A joystick box sits on top of a level round arm and must come off without tools. This part is screwed to the box and slides onto the arm.

Datum: the arm's axis, at the middle of the box.

- Arm: a tube 22 mm across with a 19 mm bore. A 5.1 mm hole in one side wall, level with the axis, marks the working position.
- Hand screw: M5 with a 32 mm shank. It enters through that hole, and its tip must reach the far wall's inside.
- Box: a 6 mm thick plastic floor with two 4.5 mm holes, 15 mm to each side of the arm, for M4 × 12 screws from inside.
- At most 30 mm of the arm's length is free.
- 150 N in any direction at the datum.
- Make five a year.

A plain ring with a flat top is enough, because the hand screw does the locking. I mill it from 6061-T6 and ream the bore to 22.1 mm, so it slides on the arm yet hardly rocks. It is 24 mm long.

The top face is 42 mm wide and lies 17 mm above the axis, which leaves 6 mm of metal over the bore. Two M4 threads, 9 mm deep, take the 6 mm of screw that comes through the box's floor.

On the screw's side the body runs out to a flat face 21 mm from the axis. That gives the M5 thread about 10 mm of length. With its tip on the far wall, the 32 mm shank leaves the lever's head just clear of the face. The M4 holes end above the M5 thread, with about 2 mm between them. The underside follows a 32 mm round, to save weight and avoid corners above the user's lap.

CAD program (OpenSCAD, mm):

```openscad
// Case clamp. z runs along the arm, x is up.

$fn = 96;
eps = 0.01;

SIDES = [-1, 1];
LEAD_IN = 0.5;
DRILL_POINT = 118;
PITCH = 0.7;  // M4
CLAMP_D = 32;
CLAMP_W = 24;
CLAMP_HALF = 21;
CLAMP_H = 17;
CLAMP_LAND = 6;
CLAMP_BORE = 22.1;
CLAMP_SCREW_Y = 15;
CLAMP_THREAD_L = 9;

function point_length(d) = d / 2 / tan(DRILL_POINT / 2);

function tap_drill_depth(depth) = depth + 3 * PITCH;

// The room that a drill leaves below z = 0.
module drilled(d, depth) {
    rotate_extrude()
        polygon([
            [0, eps],
            [d / 2, eps],
            [d / 2, -depth],
            [0, -depth - point_length(d)]
        ]);
}

// The room of a blind tapped hole below z = 0.
module tapped(d, depth) {
    drilled(d - PITCH, tap_drill_depth(depth));
    translate([0, 0, -depth])
        cylinder(d = d, h = depth + eps);
}

// The clamp's round, with tangents to the lands at both ends.
module clamp_outline() {
    hull() {
        circle(d = CLAMP_D);
        polygon([
            [CLAMP_H, -CLAMP_HALF],
            [CLAMP_H, CLAMP_HALF],
            [-CLAMP_LAND, CLAMP_HALF],
            [CLAMP_LAND, -CLAMP_HALF]
        ]);
    }
}

// The through bore, with a lead-in at both ends.
module bore() {
    r = CLAMP_BORE / 2;
    z = CLAMP_W / 2;
    rotate_extrude()
        polygon([
            [0, -z - eps],
            [r + LEAD_IN + eps, -z - eps],
            [r, -z + LEAD_IN],
            [r, z - LEAD_IN],
            [r + LEAD_IN + eps, z + eps],
            [0, z + eps]
        ]);
}

module clamp() {
    difference() {
        linear_extrude(CLAMP_W, center = true)
            clamp_outline();
        bore();
        for (s = SIDES)
            translate([CLAMP_H, s * CLAMP_SCREW_Y, 0])
                rotate([0, 90, 0])
                    tapped(4, CLAMP_THREAD_L);
        rotate([-90, 0, 0])
            cylinder(d = 5, h = CLAMP_HALF + eps);  // M5
    }
}

clamp();
```
